The front half of an outdoor combination padlock's body closes for good on a rear half, in the plane of the wheels' upright axis. In mm, with heights from the body's underside, four thumb-turned wheels, 21.8 across and 4 high with 16-wide shoulders 0.4 proud on both faces, start at 4.5 on a pitch of 6.6; two 5.6-thick cross bolts at 38.5 each press up with 1,500 N; an 11-wide cam rests on its 45° underside, which ends at 38.1; 8-thick shackle legs, 15.3 either side, end at 11.5 and 34; a 2-thick stop pin crosses 19.45 out at 41.8, beside the longer leg; a 17-wide button works below, and jacket beads hook in at 38 and 45.6. A 5.7-wide spring stands at 4.7 under the longer leg, the bolts have 6.2-thick collars that end 8.3 out, and the rear half brings a 5-wide screw boss on the wheels' axis from 44.2 up. This half must also hold a 0.3-thick detent leaf against the rear half's back. Each wheel's fin, 1.6 wide, 4.2 high and 7 out, may rise 4.9 only toward the short leg; nine other digits must stop 150 N and feel alike. Yearly need: 100,000.

So many half-seats in one plane call for a zinc die casting parted through all of them; it is then painted. Ribs above the wheels do the blocking. One keyway, 2.1 mm wide, lets the fins rise, and false gates 0.3 mm deep catch them at the other digits, so that a pressed fin is trapped everywhere. That leaves 1.1 mm of rib over a gate. The gates run out to the parting so that the die draws, which slants one wall of eight of them and costs some likeness of feel.

An opening about 16.5 mm wide bares the wheels to the thumb. Six cast studs, 2.4 to 3.5 mm thick, pass through the rear half and are riveted over, which closes the body for good. The two thickest stand just above the bolts, whose upward push tends to spread the split seats. Pockets in the outside and under the short leg keep the walls even.

The part in CadQuery (millimetres):

```python
"""Front half. z = 0 lies 6 mm below the body's underside; the wheels face -x and the longer leg stands at +y."""

from math import asin, cos, radians, sin, tan
import cadquery as cq

TOP, SEAM, BOTTOM = 56, 46.6, 4.6
END_R = 7.9
FRONT_R = 20
FRONT_FLANK = 14
BACK_R, BACK_FLANK = 18, 27
WALL = 1.4
BEAD_H = 2
BEAD_GROOVE = 0.6
CAP_BEAD = 51.6
COVER_BEAD = 44
DRAFT, CAST_DRAFT = 0.5, 1  # degrees
BAR = 8
LEG = 15.3
SHORT_END = 40
LONG_END = 17.5
TIP = 0.6
OVERTRAVEL = 0.4
ENGAGE = 1.3
GROOVE_D = 6
PIN_D = 2
PIN_L = 8
PIN_Z = 47.8
WHEELS, DIGITS, PITCH, WHEEL_W, FIRST_WHEEL = 4, 10, 6.6, 4, 10.5
RIM_R = 10.9
INDEX_W = 1.2
INDEX_X = -9.4
SHIELD_R = 8
SHIELD_H = 0.4
SHIELD_ROOM = 0.2
SLEEVE_D = 8
FIN_L = 6.2
FIN_W = 1.6
KEYWAY_W, MOUTH_W, GATE_DEEP, SIDE_ROOM = 2.1, 3.2, 0.3, 0.5
END_FLOAT = 0.25
RECODE_STROKE = 4.9
LAND_H = 1.2
RAMP = 45
LEG_ROOM = 0.3
BOLT_D = 5.6
TAIL_D = 1.6
COLLAR_D = 6.2
COLLAR_L = 2.7
BUTTON_D = 17
BUTTON_H = 3.5
HEAD_D = 5
FIT, PLAY, ROOM = 0.1, 0.15, 0.3  # gaps: sliding, loose and clear
ROOF, SPRING_SEAT, FLOOR_X, SKIN, OPENING_W, DRAIN_D = 50.2, 10.7, 4.4, 1.6, 16.8, 2
FRONT_POCKETS, POCKET_Z = [(1.6, 7), (9.6, 12)], (36.1, 53.7)
LOW_STUD, BOLT_STUDS = (15, 8.4, 2.6), [(8.4, 50.6, 3.5), (-8.4, 50.6, 3.5), (8.4, 38.8, 3)]  # y, z and diameter
LEAF_STUD_Y, LEAF_STUD_D, STUD_SPREAD, STUD_HEAD_H = -17.5, 2.4, 1.5, 1.3
PAINT = 0.02  # thickness of the halves' coat
SHACKLE_SPRING_D = 5.7
LEAF_T = 0.3
LEAF_SEAT = 3
STEP = 360 / DIGITS
WHEEL_Z = [FIRST_WHEEL + i * PITCH for i in range(WHEELS)]
FIN_H = WHEEL_W + SHIELD_H
CEILING = FIN_H + SHIELD_ROOM
SLEEVE_Z = [z + FIN_H for z in WHEEL_Z]
SHOULDER = SLEEVE_Z[-1] + END_FLOAT
CAM_TOP = ROOF - RECODE_STROKE
BOLT_THROW = ENGAGE + LEG_ROOM
LAND_R = SLEEVE_D / 2 + BOLT_THROW - FIT
RAMP_LOW = CAM_TOP - LAND_H - (BOLT_THROW - FIT) / tan(radians(RAMP))
BOLT_Y, BOLT_Z = LAND_R + FIT, CAM_TOP - TAIL_D / 2
PIN_Y = LEG + GROOVE_D / 2 + PLAY + PIN_D / 2
LEAF_STUDS = [(LEAF_STUD_Y, z + (WHEEL_W + PITCH) / 2, LEAF_STUD_D) for z in WHEEL_Z[::2]]
STUDS = [((0, y, z), d / 2, seat)
         for studs, seat in (([LOW_STUD, *BOLT_STUDS], FLOOR_X), (LEAF_STUDS, LEAF_SEAT + LEAF_T)) for y, z, d in studs]
FAR = 16  # outside the lock, along x


def prism(inset, z0, z1, taper=0):
    """The jacket's plan, set in by inset, from z0 to z1; it narrows toward z1 by taper."""
    a, b, r = radians(FRONT_FLANK), radians(BACK_FLANK), END_R - inset
    front, back = ((r + LEG * sin(flank)) / cos(flank) for flank in (a, b))
    y = (front + back) / (tan(a) + tan(b))
    plan = (
        cq.Sketch()
        .polygon([(-front, 0), (y * tan(a) - front, -y), (back, 0), (y * tan(a) - front, y), (-front, 0)])
        .vertices("<Y or >Y").fillet(r).reset()
        .vertices("<X").fillet(FRONT_R - inset).reset()
        .vertices(">X").fillet(BACK_R - inset).reset()
    )
    solid = cq.Workplane("XY").placeSketch(plan).extrude(abs(z1 - z0), taper=taper)
    if z1 < z0:
        solid = solid.rotate((0, 0, 0), (1, 0, 0), 180)
    return solid.translate((0, 0, z0))


def block(x0, x1, y0, y1, z0, z1, corner=0.5, draft=CAST_DRAFT):
    """A block with draft and round corners; it narrows from x0 to x1."""
    base = cq.Plane((x0, (y0 + y1) / 2, (z0 + z1) / 2), (0, 0, 1), (1 if x1 > x0 else -1, 0, 0))
    return (
        cq.Workplane(base)
        .rect(z1 - z0, abs(y1 - y0))
        .extrude(abs(x1 - x0), taper=draft)
        .edges(">>X[1]")
        .fillet(corner)
    )


def turned(*profile):
    """A round solid about z, from its (radius, z) corners."""
    return (
        cq.Workplane("XZ")
        .polyline([(0, profile[0][1]), *profile, (0, profile[-1][1])])
        .close()
        .revolve(360, (0, 0, 0), (0, 1, 0))
    )


def body_outside():
    """The front half before it is hollowed."""
    low, high = BOTTOM + WALL, TOP - WALL
    half = (
        prism(WALL, SEAM, high, DRAFT)
        .union(prism(WALL, SEAM, low, DRAFT))
        .intersect(block(0, -FAR, -2 * FAR, 2 * FAR, low, high))
    )
    for z in (CAP_BEAD - BEAD_H, COVER_BEAD):  # grooves for the snap beads
        half = half.cut(prism(0, z, z + BEAD_H).cut(prism(WALL + BEAD_GROOVE, z, z + BEAD_H)))
    core = cq.Workplane("XY").circle(LAND_R + SKIN).extrude(TOP)
    for way in (1, -1):  # pockets that keep the walls even
        for y0, y1 in FRONT_POCKETS:
            half = half.cut(block(-FAR, -FLOOR_X, way * y0, way * y1, *POCKET_Z).cut(core))
    # index ticks on the bars between the wheels
    return half.cut(block(-FAR, INDEX_X, -INDEX_W / 2, INDEX_W / 2, WHEEL_Z[0] + WHEEL_W / 2, WHEEL_Z[-1] + WHEEL_W / 2, 0.2))


def gates(angle):
    """Plan, bottom and top of the gates at this angle either side of x. In each a fin swings and rises as in all the others."""
    a, tip = radians(angle), FIN_W / 2 - FIN_H * tan(radians(DRAFT))
    swing = asin((MOUTH_W / 2 - tip) / FIN_L)
    base = cq.Workplane("XY", origin=(0, 0, -PITCH))
    plan = base.slot2D(2 * FIN_L + MOUTH_W, MOUTH_W, angle).extrude(2 * PITCH)
    if angle < 90:  # so that the die draws, one wall runs straight to the parting, from where it stops the fin's tip
        wall = FIN_L * sin(a + swing) + tip
        plan = (
            plan.union(base.slot2D(2 * FIN_L + MOUTH_W, MOUTH_W, -angle).extrude(2 * PITCH))
            .union(base.rect(2 * FIN_L * cos(a), 2 * wall).extrude(2 * PITCH))
            .intersect(base.rect(2 * FAR, 2 * wall).extrude(2 * PITCH))
        )
    return plan, 0, CEILING + GATE_DEEP + (FIN_L * cos(a) + tip) * tan(radians(DRAFT))  # the draft is made up at the fin's tip


def wheel_pocket(beside_leg):
    """The room of a wheel at z = 0. Its ceiling blocks the fin, and has a false gate at every digit."""
    base = cq.Workplane("XY", origin=(0, 0, -PITCH))
    near, far = OPENING_W / 2, OPENING_W / 2 - FAR * tan(radians(CAST_DRAFT))
    opening = base.polyline([(0, -near), (0, near), (-FAR, far), (-FAR, -far)]).close().extrude(2 * PITCH)
    rim = base.circle(RIM_R + SIDE_ROOM).extrude(2 * PITCH).union(opening)
    if beside_leg:  # no wall fits between this wheel and the long leg
        rim = rim.union(base.moveTo(0, LEG / 2).rect(BAR / 2, LEG).extrude(2 * PITCH))
    shield = base.circle(SHIELD_R + SIDE_ROOM).extrude(2 * PITCH)
    rooms = [(rim, -ROOM, WHEEL_W + ROOM), (shield, -SHIELD_H - SHIELD_ROOM, CEILING), *(gates(k * STEP / 2) for k in (1, 3, 5))]
    pocket = cq.Workplane("XY")
    for plan, bottom, top in rooms:  # less draft inside the shields keeps the ribs thick where the fins bear
        draft = CAST_DRAFT if plan is rim else DRAFT
        pocket = pocket.union(plan.intersect(block(0, -FAR, -FAR, FAR, bottom, top, draft=draft)))
    mouth = (  # above its gate, the keyway's mouth leads the fin in
        cq.Workplane("XY", origin=(0, -FIN_L / 2, CEILING + GATE_DEEP - FIT / 2))
        .slot2D(FIN_L + MOUTH_W, MOUTH_W, 90)
        .extrude((MOUTH_W - KEYWAY_W) / 2 + FIT, taper=45)
    )
    return pocket.union(mouth)


def body_half():
    """The front half with the seats that both halves share."""
    neck, cam, leg, bolt, collar = SLEEVE_D / 2 + PLAY, LAND_R + ROOM, BAR / 2 + PLAY, BOLT_D / 2 + PLAY, COLLAR_D / 2 + PLAY
    button, spring, rib = BUTTON_D / 2 + ROOM, SHACKLE_SPRING_D / 2 + PLAY, SLEEVE_D / 2 + SIDE_ROOM
    recess, step = BUTTON_H + RECODE_STROKE + ROOM, BOLT_Y + COLLAR_L + PLAY
    long_seat, short_seat = LONG_END - OVERTRAVEL, SHORT_END - OVERTRAVEL - ROOM
    cone = [(r, RAMP_LOW + (r - SLEEVE_D / 2) / tan(radians(RAMP))) for r in (neck, cam)]
    # the spindle is guided at both ends, the ribs between stand clear of the sleeves, and the cam rests on a cone
    seats = turned((button, 0), (button, recess), (neck, recess + FIT), (neck, FIRST_WHEEL), (rib, FIRST_WHEEL),
                   (rib, SHOULDER + SIDE_ROOM), (neck, SHOULDER + 2 * SIDE_ROOM), *cone, (cam, ROOF))
    seats = seats.union(  # the one keyway for the fins
        cq.Workplane("XY", origin=(0, -FIN_L / 2, FIRST_WHEEL))
        .slot2D(FIN_L + KEYWAY_W, KEYWAY_W, 90)
        .extrude(SHOULDER + RECODE_STROKE + ROOM - FIRST_WHEEL)
    )
    seats = seats.union(  # the foot's chamfer meets a cone
        turned((spring, SPRING_SEAT), (spring, long_seat + spring - BAR / 2 + TIP), (leg, long_seat + TIP + PLAY), (leg, TOP))
        .translate((0, LEG, 0))
    )
    seats = seats.union(turned((leg - TIP, short_seat), (leg, short_seat + TIP), (leg, TOP)).translate((0, -LEG, 0)))
    seats = seats.union(cq.Workplane("XY", origin=(0, -LEG, short_seat)).cylinder(2 * SKIN + 1, DRAIN_D / 2))
    for way in (1, -1):
        seats = seats.union(  # both legs' bores drain toward the window
            cq.Workplane("XZ", origin=(0, way * (LEG - spring), SPRING_SEAT + DRAIN_D / 3)).cylinder(spring, DRAIN_D / 2)
        )
        seats = seats.union(  # a step catches the bolt's collar when the leg is out
            turned((collar, 0), (collar, step), (bolt, step), (bolt, LEG))
            .rotate((0, 0, 0), (1, 0, 0), -90 * way)
            .translate((0, 0, BOLT_Z))
        )
    # ISO 8752 takes a hole of 2.0 to 2.1
    seat = PIN_D / 2 + PAINT  # the front seat is cast wider by its paint
    seats = seats.union(
        turned((seat + 0.04, 0), (seat - 0.04, PIN_L))
        .rotate((0, 0, 0), (0, 1, 0), -90)
        .translate((0, PIN_Y, PIN_Z))
    )
    half = body_outside().cut(seats)
    for z in WHEEL_Z:
        half = half.cut(wheel_pocket(z + WHEEL_W > LONG_END).translate((0, 0, z)))
    return half


riveted = True

half = body_half()
half = half.cut(cq.Workplane("XY").circle(HEAD_D / 2 + FIT).extrude(TOP))  # seat for the screw's boss

# cored out under the short leg, round the studs' feet
core = block(0, -FLOOR_X, -RIM_R - SKIN, LEAF_STUD_Y, SPRING_SEAT, SHORT_END - OVERTRAVEL - ROOM - SKIN)
for place, r, _ in STUDS[-len(LEAF_STUDS):]:
    foot = turned((2 * r, -FLOOR_X), (2 * r - PLAY, 0))
    core = core.cut(foot.rotate((0, 0, 0), (0, 1, 0), 90).translate(place))
half = half.cut(core)

for place, r, seat in STUDS:  # studs, riveted over behind the rear half and the leaf
    head = [(STUD_SPREAD * r, seat), (STUD_SPREAD * r, seat + STUD_HEAD_H)]
    tail = [(r - FIT / 2, seat + STUD_HEAD_H * STUD_SPREAD**2)]
    stud = turned((r + FIT, -1), (r, seat), *(head if riveted else tail))
    half = half.union(stud.rotate((0, 0, 0), (0, 1, 0), 90).translate(place))

result = half
```
